This plate hangs a motor under it and carries a bearing housing on top, both on one vertical axis. Datum: centre of the underside, z up.

- Below, posts at (±54, ±54), 12.7 mm across, threaded M5 on their axes.
- Motor: 40.13 mm body; pilot 12.65 to 12.70 mm across, 1.6 mm high; four 6-32 holes, 8.89 mm deep, on a 25.4 mm circle at 45 degrees. Its shaft stands 14.3 mm from its face, and at least 7.5 mm must show above the plate.
- Housing: 12.70 mm spigot, 3 mm long; two M3 screws at (±18.5, 0) reach 5.5 mm into the plate and mustn't touch the motor. The housing covers the motor's fixings, so they may not stand proud.

The motor weighs 0.47 kg, sheds about 7 W and reacts 0.543 N m. Room 140 x 140 mm, mass 0.7 kg at most, 25 a year.

The shaft's length shapes this part. A plain 12.7 mm plate would leave 1.6 mm of shaft in view, so I sink the motor in a pocket 6.35 mm deep. That leaves 7.95 mm above, while the plate keeps its full thickness at the posts. The pocket is 41 mm across, about 0.4 mm clear of the body.

I mill it from 6061-T6 flat bar, which spreads the motor's heat and weighs about 0.52 kg. Pocket floor and pilot bore are cut in one set-up from below, so the motor sits square to its bore. The bore is reamed to 12.72 mm, 0.02 mm over the largest pilot, and runs right through to locate the housing as well.

From above, counterbores 3.8 mm deep sink the motor screws' heads and leave 2.55 mm under them. The M3 threads run through the 6.35 mm floor, so the screws stop 0.85 mm short of the motor. The post screws are countersunk.

CAD program (CadQuery, mm):

```python
"""Top plate."""

import cadquery as cq

PLATE_W = 127.0
PLATE_T = 12.7
PLATE_CORNER_R = 1.0
EDGE_BREAK, DEBURR = 0.4, 0.2
POST_PITCH = 108.0
M5_CLEAR = 5.5
M5_HEAD_D = 11.2
PILOT_BORE = 12.72
MOUNT_CIRCLE, MOUNT_ANGLE = 25.4, 45
POCKET_D, POCKET_DEPTH = 41.0, 6.35
COUNTERBORE_D = 7.0
COUNTERBORE_DEPTH = 3.8
UNC6_CLEAR = 4.0
LEAD_IN = 0.3
M3 = 3.0
FLANGE_HOLE_PITCH = 37.0


def rims(part, d, *heights):
    """The round edges of diameter d at those heights."""
    return [e for e in part.edges("%CIRCLE").vals()
            if abs(e.radius() - d / 2) < 1e-3 and any(abs(e.Center().z - z) < 1e-3 for z in heights)]


def plate_blank():
    """The square that the plate is cut from."""
    return (
        cq.Workplane("XY")
        .box(PLATE_W, PLATE_W, PLATE_T, centered=(True, True, False))
        .edges("|Z").fillet(PLATE_CORNER_R)
        .faces("|Z").edges().chamfer(EDGE_BREAK)
    )


plate = (
    plate_blank()
    .faces("<Z").workplane(origin=(0, 0, 0))
    .hole(POCKET_D, POCKET_DEPTH)
    .faces(">Z").workplane(origin=(0, 0, PLATE_T))
    .hole(PILOT_BORE)
)
plate = plate.newObject(
    rims(plate, POCKET_D, 0) + rims(plate, PILOT_BORE, POCKET_DEPTH, PLATE_T)
).chamfer(EDGE_BREAK)
plate = (
    plate.faces(">Z").workplane(origin=(0, 0, PLATE_T))
    .rarray(POST_PITCH, POST_PITCH, 2, 2)
    .cskHole(M5_CLEAR, M5_HEAD_D, 90)
    .polarArray(MOUNT_CIRCLE / 2, MOUNT_ANGLE, 360, 4)
    .cboreHole(UNC6_CLEAR, COUNTERBORE_D, COUNTERBORE_DEPTH)
    .rarray(FLANGE_HOLE_PITCH, 1, 2, 1)
    .cskHole(M3, M3 + 2 * LEAD_IN, 90)
)
plate = plate.newObject(
    rims(plate, M5_CLEAR, 0) + rims(plate, UNC6_CLEAR, POCKET_DEPTH)
).chamfer(DEBURR)

result = plate
```
